- Job: keep a valve's adjusting needle from being unscrewed out of an air cylinder's aluminium cap while there is pressure behind it.
- It sits in an 8 mm bore in the cap. The bore's floor is the datum, and the cap's face is 2.8 mm above it.
- The needle rises through the floor. Its 4.7 mm neck, with the key's socket, must pass freely; its 6 mm thread must be stopped at the datum.
- The neck rises to 2 mm above the datum when the valve is fully open.
- Push from the air: about 29 N.
- It stays in for the life of the cap, in damp air and oil mist.
- Quantity: 4,000 a year.

A plain ring does this, without a thread that could be undone by mistake. Its 5 mm hole clears the neck by 0.15 mm all round and leaves a 0.5 mm ledge over the needle's thread.

The outside is 8.04 mm for a press fit in the 8 mm bore, with a 0.3 mm chamfer on the lower edge to start it straight. At 1.5 mm high the ring has enough length to sit square. It also leaves 1.3 mm of bore above it, so that the cap's rim can be staked over as a second hold.

The air's 29 N shears 6 × π × 1.5 = 28 mm², about 1 MPa. Somebody who keeps turning the key pushes far harder: 1 Nm on the 6 mm thread gives about 1 / (0.2 × 0.006) = 830 N, or 30 MPa. Stainless 303 yields in shear at about 120 MPa. Bending is the harder test: the thread pushes at about 5.5 mm diameter and the staked rim holds at about 7.7 mm, so the load has an arm of 1.1 mm and dishes the ring with 830 × 1.1 / 2π = 145 Nmm. At a yield of 240 MPa the section gives way at 240 × 1.5 × 1.5² / 4 = 200 Nmm, so the ring itself is strong enough, but only by 1.4 times. The press fit alone may slip at that load, so the rim must be staked on every cap. I turn it from stainless 303 bar, drill it and part it off; it won't rust against the needle.

The model, in FreeCAD:

```python
"""Needle retainer."""

import FreeCAD as App
import Part
from FreeCAD import Vector

SMALL_EDGE = 0.3
RETAINER_D = 8
RETAINER_BORE = 5
RETAINER_HEIGHT = 1.5
RETAINER_PRESS = 0.04

retainer = Part.makeCylinder((RETAINER_D + RETAINER_PRESS) / 2, RETAINER_HEIGHT)
bottom_edges = [e for e in retainer.Edges if abs(e.CenterOfMass.z) < 0.001]
retainer = retainer.makeChamfer(SMALL_EDGE, bottom_edges)
bore = Part.makeCylinder(RETAINER_BORE / 2, RETAINER_HEIGHT + 2, Vector(0, 0, -1))
retainer = retainer.cut(bore)

result = retainer
Part.show(result)
```
